- Sits between a small drone camera and the metal wall beside it, one on each side. It keeps vibration out of the picture and holds the tilt that the pilot sets by hand.
- Datum: the camera's side face as height 0, the pivot screw's axis as centre.
- Camera: two M2 threads, 3 mm deep, at the pivot and 5.2 mm from it. The second screw swings through 35°.
- Screws: M2 × 6, heads 3.6 mm across and 1.2 mm high; the heads press on this part and must stay below the wall's outer face.
- Wall: from 2.0 to 6.0 mm. Its window is the sector swept between pivot and second screw, grown by 2.4 mm all round.
- Load: a 16 g camera at 4 g, 0.6 N, turning with 2 N·mm.
- Outdoors, 0 to 45 °C.
- Yearly need: 3,000.

Friction and damping both call for rubber, and outdoor use for EPDM. Compression moulding in a two-plate mould forms the stepped shape, parting at the top of the flange.

The flange fills the gap between camera and wall. It is 2.3 mm thick in a 2.0 mm space, so at its nominal size the wall squeezes it by 0.3 mm. A moulded thickness across the parting varies by about 0.15 mm either way, so the squeeze is 0.15 to 0.45 mm. At a nominal 2.08 mm, a thin flange would be 0.07 mm loose, and the screws couldn't take that up, as their heads press on the plug, not on the wall. The part's whole height is 3.68 mm. The flange reaches 1.2 mm beyond the window all round, so it can't pull through.

The plug has the window's own outline and ends at 3.6 mm. An M2 × 6 screw then has 2.4 mm left for the camera's 3 mm thread, and its head ends at 4.8 mm, inside the wall. A 0.3 mm chamfer leads the plug in.

A 2.1 mm hole takes the pivot screw. A curved slot of the same width, at 5.2 mm radius, gives the second screw its 35° and stops it at both ends. Holding friction is to be tested.

The part in CadQuery (millimetres):

```python
"""Camera damper, at its free size. Its flange is squeezed between the camera's side, at z = 0, and the wall; its plug enters the wall's window."""

import math
import cadquery as cq

CAGE_IN = 12
TILT_MAX = 35
CAMERA_W = 20
CAMERA_SCREWS = 5.2
WINDOW_R, DAMPER_FLANGE, DAMPER_OUT, DAMPER_SLOT = 2.4, 3.6, 13.6, 2.1
DAMPER_SQUEEZE = (0.08, 0.22)  # of the flange, drawn into the camera's side and into the wall


def polar(r, degrees, about=(0, 0)):
    return about[0] + r * math.cos(math.radians(degrees)), about[1] + r * math.sin(math.radians(degrees))


def window_sketch(r):
    """The three-cornered window round the camera's pivot and the arc of its second screw; the arc's middle lies along +y."""
    ends = [polar(CAMERA_SCREWS, 90 + side * TILT_MAX / 2) for side in (-1, 1)]
    return (
        cq.Workplane("XY")
        .moveTo(*ends[1])
        .lineTo(0, 0)
        .lineTo(*ends[0])
        .threePointArc((0, CAMERA_SCREWS), ends[1])
        .close()
        .offset2D(r)
    )


def slot_sketch(width):
    """The slot along the arc of the camera's second screw."""
    start, end = 90 - TILT_MAX / 2, 90 + TILT_MAX / 2
    inner, outer = CAMERA_SCREWS - width / 2, CAMERA_SCREWS + width / 2
    return (
        cq.Workplane("XY")
        .moveTo(*polar(outer, start))
        .threePointArc((0, outer), polar(outer, end))
        .threePointArc(polar(width / 2, end + 90, polar(CAMERA_SCREWS, end)), polar(inner, end))
        .threePointArc((0, inner), polar(inner, start))
        .threePointArc(polar(width / 2, start - 90, polar(CAMERA_SCREWS, start)), polar(outer, start))
        .close()
    )


flange = (
    window_sketch(DAMPER_FLANGE)
    .extrude(CAGE_IN - CAMERA_W / 2 + sum(DAMPER_SQUEEZE))
    .translate((0, 0, -DAMPER_SQUEEZE[0]))
)
plug = window_sketch(WINDOW_R).extrude(DAMPER_OUT - CAMERA_W / 2).faces(">Z").edges().chamfer(0.3)

damper = (
    flange.union(plug)
    .cut(cq.Workplane("XY").circle(DAMPER_SLOT / 2).extrude(DAMPER_OUT, both=True))
    .cut(slot_sketch(DAMPER_SLOT).extrude(DAMPER_OUT, both=True))
)

result = damper
```
